- One of four levers that press jaws onto a hot bar. Its tail is lifted by a wedge; its front end carries the jaw.
- Datum: the pivot axis; x forward, y away from the bar.
- Pivot: between two lugs 240 apart, on two flanged bushes pressed into the lever, each 115.05 outside and 80 long with a flange 19.5 thick.
- Below: the flat of the head that carries the lugs, 110 from the pivot axis and as far forward as x 124. The closing lever must pass it.
- Tail pin: 50.05 diameter, fixed in the lever, at x -281, y +47. The sliding shoe's fork is 81 wide; its floor lies 45 from the pin.
- Jaw pin: 39.95 diameter, at x 450, y -92. The jaw's fork is 81 wide; its floor lies 42.4 from the pin. The jaw may rock 8 degrees each way and must stop there.
- Load: up to 132 kN at the jaw, 182 kN across and 97 kN along at the tail. Turning a 200 mm bar with 10,000 Nm adds 25 kN sideways at each jaw. Swing from this position: 5 degrees to open, 7 to close.
- Grease for the bushes arrives by an M8 fitting from outside.
- Radiant heat and scale. 24 a year.

Bending decides the shape, and the pivot wants width while both ends must fit 81 mm forks. So the lever is one piece of 42CrMo4: 200 wide at the pivot, tapering to 80 at each end. With both flanges the pivot fills 239 of the 240 mm slot. It is flame-cut from preheated plate with 5 mm to spare, milled all round, which takes off the hard cut edge, and ground in its three bores.

The worst section is the front neck, 130 mm behind the jaw pin, about 80 wide and 104 deep. 132 kN x 130 mm over 145,000 mm³ is about 120 MPa. The sideways 25 kN x 130 mm over 111,000 mm³ adds about 30. The corner then sees about 150 MPa, modest for this steel. The tapers blend into the necks with a 100 mm radius.

The tail bore is 50, so its pin is pressed in by 0.05. The jaw bore is 40.08 and lets the pin in by hand. Below it the tip has two flats, which slope 7 degrees each way from a ridge 42.1 mm from the pin. The jaw's floor, at 42.4, clears the ridge by 0.3 mm, more than the pin's play, so the pin takes the grip's load. The flats' outer ends lie 40 mm beside the pin and 42.1 - 40 tan 7° = 37.2 mm below it; the floor lands on them at 8 degrees, where 40 sin 8° + 37.2 cos 8° = 42.4 mm. Flats 42 mm from the pin that slope the full 8 degrees would meet in a ridge at 42 / cos 8° = 42.41 mm: it would touch the floor and take the load before the pin does, and the jaw would stop only at 8.7 degrees. An M8 port on the outer side leads a 6 mm way to the pivot bore.

The model, in build123d:

```python
"""Lever. One piece, from forged and tempered plate.

x and y run as in the brief, but the pivot axis lies at x 686, y 320; z = 0 is the middle of the lever's width.
"""

import math
from build123d import *

RUN = 0.08
EDGE = 1


def grid(xs, ys):
    return [(x, y) for x in xs for y in ys]


def both(*sizes):
    return [side * size for size in sizes for side in (-1, 1)]


OIL_WAY = 6
SLOT_W = 240
PIVOT = (686, 320)
WEDGE_AT = (265, 368)
WEDGE_SLOPE = 28
SHOE_AT = 124
SHOE_PIN = 65
SHOE_PIN_D = 50
LINK_PIN = 40
LEVER_T, LEVER_EYE, LEVER_TAIL, LEVER_TIP = 80, 92, 40, 42.1  # width at the ends; pivot to underside; tail's radius; jaw pin to the tip's ridge
LEVER_BOSS_L, LEVER_KNEE, LEVER_NECKS, LEVER_BLEND = 160, 220, (85, 130), 100
HUB_BORE = 115
LEVER_BUSH_FLANGE = 19.5
JAW_PIN = (1136, 228)
TIP_SLOPE = 7  # of the tip's flats; the jaw lands on their outer ends at 8 degrees
SLOPE = math.radians(WEDGE_SLOPE)
TAIL_PIN = (WEDGE_AT[0] + SHOE_AT * math.cos(SLOPE) + SHOE_PIN * math.sin(SLOPE),
            WEDGE_AT[1] - SHOE_AT * math.sin(SLOPE) + SHOE_PIN * math.cos(SLOPE))


def facing(origin, normal, x_dir):
    return Plane(origin, x_dir=x_dir, z_dir=normal)


def drilled(planes, points, d, depth):
    """Plain or tapped holes; a thread is drawn at its major diameter."""
    with Locations(*(planes if isinstance(planes, list) else [planes])), Locations(*points):
        Hole(d / 2, depth)


def eased(planes, points, d, depth, edge):
    """Holes with a chamfered mouth."""
    with Locations(*planes), Locations(*points):
        CounterSinkHole(d / 2, d / 2 + edge, depth, 90)


HUB_L = SLOT_W - 1 - 2 * LEVER_BUSH_FLANGE
LEVER_PORT = facing((PIVOT[0] - 40, PIVOT[1] + LEVER_EYE + 9, 0), (0, 1, 0), (1, 0, 0))  # grease for its bushes


def lever_side():
    """Its tip has two flats, on which the jaw's rocking ends."""
    (px, py), (tx, ty), (jx, jy) = PIVOT, TAIL_PIN, JAW_PIN
    apex = jy - LEVER_TIP
    rise, knee = 40 * math.tan(math.radians(TIP_SLOPE)), px + LEVER_KNEE
    corners = [(tx - 37, ty - 30, LEVER_TAIL), (px - 20, py - LEVER_EYE, 150), (knee, py - LEVER_EYE, LEVER_BLEND), (jx - 40, apex + rise, 0), (jx, apex, 0),
               (jx + 40, apex + rise, 0), (jx + 40, jy + 30, 35), (knee, py + 25, 300), (px, py + LEVER_EYE + 10, 200), (tx - 50, ty + 45, 25)]
    with BuildSketch() as outline:
        Polygon(*[corner[:2] for corner in corners], align=None)
        for x, y, radius in (corner for corner in corners if corner[2]):
            fillet(outline.vertices().sort_by_distance((x, y))[0], radius)
    return outline.sketch


def lever_plan():
    """With its bushes' flanges the boss fills the slot between the lugs; it tapers to a neck near each end's pin."""
    necks = TAIL_PIN[0] + LEVER_NECKS[0], JAW_PIN[0] - LEVER_NECKS[1]
    half = [*grid((TAIL_PIN[0] - 60, necks[0]), (LEVER_T / 2,)), *[(PIVOT[0] + x, HUB_L / 2) for x in both(LEVER_BOSS_L / 2)], *grid((necks[1], JAW_PIN[0] + 60), (LEVER_T / 2,))]
    with BuildSketch(Plane.XZ) as plan:
        Polygon(*[(x, -z) for x, z in half], *half[::-1], align=None)
        fillet([v for v in plan.vertices() if min(abs(v.X - x) for x in necks) < 0.01], LEVER_BLEND)
    return plan.sketch


with BuildPart() as lever:
    extrude(lever_side(), HUB_L / 2, both=True)
    extrude(lever_plan(), 2 * PIVOT[1], both=True, mode=Mode.INTERSECT)
    eased([facing((*PIVOT, side * HUB_L / 2), (0, 0, side), (1, 0, 0)) for side in (-1, 1)], [(0, 0)], HUB_BORE, HUB_L, EDGE)
    drilled(Plane.XY, [TAIL_PIN], SHOE_PIN_D, LEVER_T)
    drilled(Plane.XY, [JAW_PIN], LINK_PIN + RUN, LEVER_T)
    drilled(LEVER_PORT, [(0, 0)], 8, 20)
    drilled(LEVER_PORT, [(0, 0)], OIL_WAY, LEVER_EYE)

result = lever.part
```
